Eight capacitor cans pass through a plastic deck in a motor drive. Behind the deck fans blow dusty air at up to 74 °C and about 200 Pa; in front of it lies a circuit board that must stay clean.

- Cans: 35 mm diameter, up to 36 by tolerance, 115 g each, lying horizontally and soldered to the board by their pins.
- Deck holes: 36.6 mm, in two rows of four, 38 mm apart both ways.
- A heat sink at about 80 °C ends 23 mm below the centres of the lower row.

Close the gaps round the cans from the duct side, and steady the cans so that they don't hang on their pins alone. The cans are pushed in from the board's side once your part is in place. We need 20,000 sets a year.

The gaps are narrow rings, and the can size varies by 1 mm, so the seal has to stretch. One flat rubber sheet does all eight places and is fitted in one go; eight separate rings would mean eight fittings. The sheet is glued to the duct side of the deck, because the cans come from the board's side and would push a loose one off. The glue must suit both EPDM and the deck's plastic, and goes on the strips between the holes too.

EPDM stands the warm air. A flat shape with round holes can be die cut from 2 mm sheet, with no mould.

The holes are 34.5 mm. A can of 35 stretches them by 1.4 %, one of 36 by 4.3 %, so every can is gripped. The rubber reaches about 1 mm inside the edge of each deck hole, which leaves a lip that can bend as the can enters.

Outside the holes there is a rim of 3 mm, of which about 2 mm lies on the deck. The sheet is 154.5 x 78.5 mm, with corners that follow the outer cans. Its lower edge stays 2.75 mm from the heat sink.

The model, in build123d:

```python
"""Capacitor gasket. It grips the cans behind the deck, so that they don't hang on their pins, and keeps the duct's dust off the boards.

Y is up, and Z points from the duct to the board: the face at z = 2 lies on the deck. The origin is midway across the rows, 68 below the centres of the lower one.
"""

from build123d import *

CAP_D = 35
CAP_PITCH = 38
CAP_H = 68
GASKET_T, GASKET_BORE, GASKET_RIM = 2, CAP_D - 0.5, 3
CAPS = [(CAP_PITCH * (k - 1.5), CAP_H + CAP_PITCH * row) for row in range(2) for k in range(4)]
CUT = Mode.SUBTRACT


def grown(span, by):
    return span[0] - by, span[1] + by


def pad(xs, ys, zs, draft=0, r=0, mode=Mode.ADD):
    """A rectangle sketched at zs[0] and extruded to zs[1], narrowing by the draft."""
    with BuildSketch(Plane.XY.offset(zs[0])) as plan:
        with Locations((sum(xs) / 2, sum(ys) / 2)):
            Rectangle(abs(xs[1] - xs[0]), abs(ys[1] - ys[0]))
        if r:
            fillet(plan.vertices(), r)
    return extrude(plan.sketch, zs[1] - zs[0], taper=draft, mode=mode)


def pegs(places, diameter, zs, draft=0, mode=Mode.ADD):
    """Circles sketched at zs[0] and extruded to zs[1], narrowing by the draft."""
    with BuildSketch(Plane.XY.offset(zs[0])) as plan:
        with Locations(*places):
            Circle(diameter / 2)
    return extrude(plan.sketch, zs[1] - zs[0], taper=draft, mode=mode)


def holes(places, diameter, zs, draft=0):
    return pegs(places, diameter, zs, draft, CUT)


reach = GASKET_BORE / 2 + GASKET_RIM
with BuildPart() as part:
    pad(*[grown(span, reach) for span in zip(CAPS[0], CAPS[-1])], (0, GASKET_T), r=reach)
    holes(CAPS, GASKET_BORE, (0, GASKET_T))

result = part.part
```
